Above the rover's screen sits a camera at face height, and this part is its mount and its visible surround. Datum: the middle of the display's glass, on the outer surface of the face panel; v runs up the face.

The panel is 4.6 mm thick up to v 62 and 3 mm above that, and ends at v 66. It has an opening 26.4 mm wide from v 58.6 upward, and fixing holes at x ±30, v 58, reached from behind. The display's glass ends at v 50 and stands 3.7 mm proud.

The camera's board is 25 x 24 mm and lies level with the panel's back. Its lens axis is at v 63.5; its holes are at x ±10.5, level with the axis and 12.5 mm above. Four 2.2 mm tapping screws hold it and its cover from behind, and reach 5 mm past the board's front. The lens body is 8.5 mm square and 2.8 mm high, and the lens reaches 5.5 mm forward of the board. Above it lie a flex and a plug, 9 mm wide and 2 mm high. The view is 62 x 49 degrees. A scanner looks over the top, so stay below v 84. Indoors; two a year.

The camera belongs at the panel's back but must look out of its front, so the tab carries a 26 x 20 mm block that passes through the panel's opening with 0.2 mm at each side. The block also locates the tab.

In front is a plate 5 mm thick and 81 mm wide, from v 50.6, just above the glass, to v 80, under the scanner's limit. It narrows to a rounded crown.

The lens reaches through a 9.4 mm square pocket into a 10 mm eye. The lens is about 4 mm behind the front face, so the eye leaves more than 45 degrees to each side, and the view needs 31, or 37 towards its corners. A channel 15 mm wide and 3 mm deep keeps the block off the lens body, the flex and its plug, so the board touches the block only along its two sides, where its holes are.

It is printed in orange PETG, face down, which gives the visible side the bed's finish. M2 screws from behind enter brass inserts, so no screw shows.

The part in OpenSCAD (millimetres):

```openscad
// Camera tab.

$fn = 96;
eps = 0.01;

SKIN_T = 3;
LEAD_IN = 0.3;
FACE_PAD = 1.6;
TAB_W = 81;
TAB_T = 5;
TAB_BOTTOM = 50.6;
TAB_SHOULDER = 66;
TAB_TOP = 80;
TAB_CROWN_W = 33;
TAB_FOOT_W = 66;
TAB_ROUND = 10;
TAB_CHAMFER = 0.5;
TAB_EYE_V = 63.5;
TAB_EYE_D = 10;
TAB_SCREWS = [[-30, 58], [30, 58]];
CAMERA_SEAT = [26, 20];
LENS_POCKET = 9.4;
CAMERA_RELIEF = [15, 3];
CAMERA_HOLES = [21, 12.5];
PILOT_D = 1.9;
INSERT_D = 3;
CAMERA_SEAT_V = TAB_EYE_V + (CAMERA_SEAT[1] - LENS_POCKET) / 2;
DISPLAY_SEAT = -SKIN_T - FACE_PAD;

// The four corners of a rectangle.
function grid(pitch, middle = [0, 0]) =
    [for (i = [1, -1], k = [-1, 1]) [middle[0] + i * pitch[0] / 2, middle[1] + k * pitch[1] / 2]];

CAMERA_POINTS = grid(CAMERA_HOLES, [0, CAMERA_HOLES[1] / 2]);

// Corners as [x, y, radius], counterclockwise; a negative radius fills an inner corner.
half = [
    [TAB_W / 2, TAB_BOTTOM, 0],
    [TAB_W / 2, TAB_SHOULDER, 0],
    [TAB_FOOT_W / 2, TAB_SHOULDER + 0.5, -TAB_ROUND],
    [TAB_CROWN_W / 2, TAB_TOP, TAB_ROUND]
];
corners = concat(half, [for (i = [len(half) - 1:-1:0]) [-half[i][0], half[i][1], half[i][2]]]);

// Unit normal of the edge from a to b, into the outline.
function inward(a, b) = [a[1] - b[1], b[0] - a[0]] / norm([b[0] - a[0], b[1] - a[1]]);

// The rounded outline, moved inwards by inset.
function outline(inset = 0, steps = 12) = [
    for (i = [0:len(corners) - 1])
        let (
            n = len(corners),
            c = corners[i],
            p = [c[0], c[1]],
            r = c[2],
            n1 = inward(corners[(i + n - 1) % n], c),
            n2 = inward(c, corners[(i + 1) % n]),
            miter = (n1 + n2) / (1 + n1 * n2),
            start = atan2(n1[1], n1[0]),
            turn = asin(n1[0] * n2[1] - n1[1] * n2[0])
        )
        each r == 0
            ? [p + inset * miter]
            : [for (k = [0:steps])
                let (a = start + turn * k / steps)
                p + r * miter - (r - inset) * [cos(a), sin(a)]]
];

// The tab's plate, chamfered around its top.
module plate() {
    side = outline();
    top = outline(TAB_CHAMFER);
    n = len(side);
    polyhedron(
        points = concat(
            [for (p = side) [p[0], p[1], 0]],
            [for (p = side) [p[0], p[1], TAB_T - TAB_CHAMFER]],
            [for (p = top) [p[0], p[1], TAB_T]]
        ),
        faces = concat(
            [[for (i = [0:n - 1]) i]],
            [for (ring = [0, n], i = [0:n - 1])
                let (j = (i + 1) % n)
                each [[ring + i, ring + n + i, ring + n + j], [ring + i, ring + n + j, ring + j]]],
            [[for (i = [n - 1:-1:0]) 2 * n + i]]
        ),
        convexity = 4
    );
}

// A hole with a lead-in, down from the origin.
module blind_hole(diameter, depth) {
    r = diameter / 2;
    rotate_extrude()
        polygon([
            [0, -depth], [r, -depth], [r, -LEAD_IN],
            [r + LEAD_IN + eps, eps], [0, eps]
        ]);
}

// A box that stands on the point at.
module block(size, at) {
    translate([at[0] - size[0] / 2, at[1] - size[1] / 2, at[2]])
        cube(size);
}

difference() {
    union() {
        plate();
        block([CAMERA_SEAT[0], CAMERA_SEAT[1], -DISPLAY_SEAT + eps], [0, CAMERA_SEAT_V, DISPLAY_SEAT]);
    }

    translate([0, TAB_EYE_V, TAB_T])
        blind_hole(TAB_EYE_D, TAB_T - DISPLAY_SEAT + eps);
    block([LENS_POCKET, LENS_POCKET, -DISPLAY_SEAT + eps], [0, TAB_EYE_V, DISPLAY_SEAT - eps]);

    // the Raspberry Pi Camera Module 2 bears only along its two sides, clear of its sensor's flex and plug
    block([CAMERA_RELIEF[0], CAMERA_SEAT[1] + 2 * eps, CAMERA_RELIEF[1] + eps],
          [0, CAMERA_SEAT_V, DISPLAY_SEAT - eps]);

    for (p = CAMERA_POINTS)
        translate([p[0], TAB_EYE_V + p[1], DISPLAY_SEAT])
            rotate([180, 0, 0])
                blind_hole(PILOT_D, 6);

    for (p = TAB_SCREWS)
        translate([p[0], p[1], 0])
            rotate([180, 0, 0])
                blind_hole(INSERT_D, TAB_T - 1);
}
```
